- Bottom of a bench-top CO2 incubator. It ties the two side panels together and passes the cabinet's weight to four feet.
- Datum: x from the middle, y back from the front face, z up from the bench.
- Feet: M10, at x ±369, y 22 and 602. The underside lies at z 25.
- Side panels: inner faces at x ±384, their rear edges folded in at y 624.
- Front frame: back face at y 1.5, side returns from z 47 up. A hole plug behind it reaches down to z 41.
- A cable bush on the left and a plug on the right, up to 23.2 mm across, stand up to 3 mm inward at y 62, z 45.
- A service opening in the right side starts at z 47.
- Load: 110 kg plus 24 kg of vessels, 1,315 N. On an uneven bench two feet may carry it, 660 N each.
- Wiped with 70 % ethanol.
- 3,000 a year.

With 660 N on one foot, the sheet round it must not give. I use 2 mm galvanised steel, laser-cut and folded up on all four edges. Each foot stands 13 mm inside a side fold, so the load crosses only a short strip of flat sheet before it reaches the side panel.

The side and rear folds are 20 mm high and give the faces for spot welds. They end at z 45, 2 mm under the service opening and the frame's returns. The front fold is only 12 mm high and ends at z 37, because a 20 mm fold would run into the hole plug at z 41.

Both side folds are interrupted for 28 mm at y 62, which clears the 23.2 mm bush and the plug opposite.

The feet pass through 12.5 mm H11 holes into M10 hexagon weld nuts to DIN 929. The holes are sized for the nuts' centring collar, which is 12.5 mm across. An 11 mm hole would clear the foot's thread, but it is 1.5 mm too small for the collar, which would hold the welding projections off the sheet. The part is powder-coated after it is welded to the sides.

The model, in build123d:

```python
"""Base."""

from build123d import *

W = 770
D = 625
FOOT_H = 25
T = 1
FRAME_T = 1.5
BASE_T = 2
IN = W / 2 - T
FEET = [(x, y) for x in (-369, 369) for y in (22, 602)]
CONDUIT_HOLE = (62, 45)
CUT = Mode.SUBTRACT


def front(y):
    return Plane.XZ.offset(-y)


def side(x):
    return Plane.YZ.offset(x)


def level(z):
    return Plane.XY.offset(z)


def rods(plane, d, depth, at=((0, 0),), taper=0, mode=Mode.ADD):
    """Circles, extruded from the plane."""
    with BuildSketch(plane) as sketch, Locations(*at):
        Circle(d / 2)
    extrude(sketch.sketch, depth, taper=taper, mode=mode)


def holes(plane, d, at=((0, 0),), reach=4):
    rods(plane.offset(-reach), d, 2 * reach, at, mode=CUT)


def bent(plane, line, width, t=T, r=None):
    """Sheet folded along its middle line, with an inside radius of one thickness unless r is given."""
    line = [Vector(p) for p in line]
    normals = [Vector(0, 0, 1).cross(b - a).normalized() for a, b in zip(line, line[1:])]
    corners = list(zip(line, normals[:1] + normals, normals + normals[-1:]))
    left, right = ([p + (a + b) * way * t / 2 / (1 + a.dot(b)) for p, a, b in corners] for way in (1, -1))
    with BuildSketch(plane) as section:
        Polygon(*left, *right[::-1], align=None)
        for (_, a, b), *pair in list(zip(corners, left, right))[1:-1]:
            for corner, radius in zip(pair if a.cross(b).Z > 0 else pair[::-1], (r or t, (r or t) + t)):
                fillet(section.vertices().sort_by_distance(corner)[0], radius)
    extrude(section.sketch, width, dir=plane.z_dir)


x, z, y0, y1 = IN - BASE_T / 2, FOOT_H + BASE_T / 2, FRAME_T + BASE_T / 2, D - T - BASE_T / 2
with BuildPart() as base:
    for start, end in ((6, CONDUIT_HOLE[0] - 14), (CONDUIT_HOLE[0] + 14, D - 6)):
        bent(front(end), [(-x, z + 19), (-x, z), (x, z), (x, z + 19)], end - start, BASE_T)
    bent(side(2 * BASE_T - IN), [(y0, z + 11), (y0, z), (y1, z), (y1, z + 19)], 2 * IN - 4 * BASE_T, BASE_T)
    holes(level(z), 12.5, FEET)   # H11, for the collars of M10 weld nuts

result = base.part
```
